Owners change the blade of this robotic mower themselves, in gloves and without tools. They need something to grip that clamps the blade onto its shaft.

From the blade's underside, which is zero, an M8 shaft end points down to -13. A spigot fills the blade's 18.1 mm centre hole from above, down to 0.2 mm short of the underside. The blade is flat out to radius 32, then bends down to its cutting plane at -12. Nothing but the shaft may hang below that plane, or it drags in the stubble. Two pegs above turn the blade, so this part only has to clamp. The motor reverses, though, and the joint must not work loose at 3,150 rpm in either direction. A standard M8 nylon-insert lock nut, 13 across flats and 9.2 high, may be built in.

Conditions: wet, gritty grass, and now and then a stone. Yearly need: 20,000, plus spares.

Reversing rules out a thread that tightens itself, so a nylon-insert steel nut does the locking and this part gives it a grip. PA6-GF30 takes stones and the clamp pressure, and can be moulded to a shape for fingers.

A disc 56 mm across and 2.5 mm thick bears on the blade inside its flat. The steel nut sits in a hexagonal pocket of 12.9 mm, and has to be pressed in so that it can't drop out in the grass. Plain flats don't ensure that: a standard M8 nut may measure anything from 12.73 to 13 mm across flats, so the smallest has 0.17 mm of play between them. Each of the pocket's six flats therefore has a crush rib, with 12.6 mm between opposite ribs, so that even the smallest nut is 0.13 mm too wide to slip through.

The nut squeezes the disc against the blade, so the plastic has no thread to strip. It is narrower than the blade's centre hole, so the disc carries the force outward to the hole's edge. The disc turns with the nut and rubs on the blade there, 9 mm from the axis. At a friction of 0.2, the M8 thread takes 0.00104 N m for each newton of clamping force and the disc 0.2 x 0.009. A hand that gives 4 N m beyond the nut's drag thus clamps with about 4 / (0.00104 + 0.2 x 0.009) = 1,400 N. Round the pocket, 45 x 2.5 = 112 mm² of disc take that at 12.5 MPa in shear, less than a third of what wet PA6-GF30 bears.

Six wings, 2.8 mm thick, run from the hub out to a radius of 27 mm, which gives the hand a 54 mm grip. They end at -11.1, about 1 mm above the cutting plane.

The weak spot is the lock nut's own drag when new, which can reach several N m. Whether every owner can turn that by hand has to be tested. The insert also loses grip each time the nut is undone. It is good for about five changes of blade; then the owner needs a new blade nut, and the manual must say so.

The part in OpenSCAD (millimetres):

```openscad
// Blade nut, as it hangs under the blade. z points up; the blade's underside, zero in the brief, is at z = 60.1.

$fn = 96;
eps = 0.01;

GROUND = 8;  // height of the ground under the mower's wheels
CUT_Z = GROUND + 40;
BLADE_T = 1.9;
BLADE_SEAT = 62;

BLADE_Z = BLADE_SEAT - BLADE_T;
NUT_WEB = BLADE_Z - 2.5;

foot = CUT_Z + 1;

function slope(degrees) = tan(degrees);

// A hexagon, measured across its flats at z0, narrowing by the draft down to z1.
module hexagon(across, z0, z1, draft = 1) {
    height = z0 - z1;
    translate([0, 0, z0])
        mirror([0, 0, 1])
            cylinder(h = height, r1 = across / sqrt(3), r2 = (across - 2 * height * slope(draft)) / sqrt(3), $fn = 6);
}

// A straight rib along x from a to b, thick at its root z0, narrowing by the draft down to z1.
module rib(a, b, z0, z1, thick, draft = 0.5) {
    height = z0 - z1;
    inset = height * slope(draft);
    translate([(a + b) / 2, 0, z0])
        mirror([0, 0, 1])
            linear_extrude(height = height, scale = [1 - 2 * inset / (b - a), 1 - 2 * inset / thick])
                square([b - a, thick], center = true);
}

module crush_rib() {
    translate([0, 0, NUT_WEB - 5]) {
        cylinder(h = 5 + eps, d = 1);
        mirror([0, 0, 1])
            cylinder(h = 1, r1 = 0.5, r2 = 0.5 - slope(20));
    }
}

union() {
    difference() {
        union() {
            translate([0, 0, NUT_WEB])
                cylinder(h = BLADE_Z - NUT_WEB, r1 = 28 - (BLADE_Z - NUT_WEB) * slope(2), r2 = 28, $fn = 192);
            hexagon(18, NUT_WEB, foot, 1);
            // wings for the fingers
            for (angle = [30:60:330])
                rotate([0, 0, angle])
                    rib(8, 27, NUT_WEB, foot, 2.8, 1);
        }
        // pocket for the lock nut ISO 7040 M8
        hexagon(12.9, NUT_WEB, foot - eps, -0.5);
        translate([0, 0, NUT_WEB - eps])
            cylinder(h = BLADE_Z - NUT_WEB + 2 * eps, d = 8.4);
    }
    // crush ribs, 12.6 between opposite ones, without draft to grip evenly; their tapered ends lead the nut in
    for (angle = [30:60:330])
        rotate([0, 0, angle])
            translate([12.6 / 2 + 0.5, 0, 0])
                crush_rib();
}
```
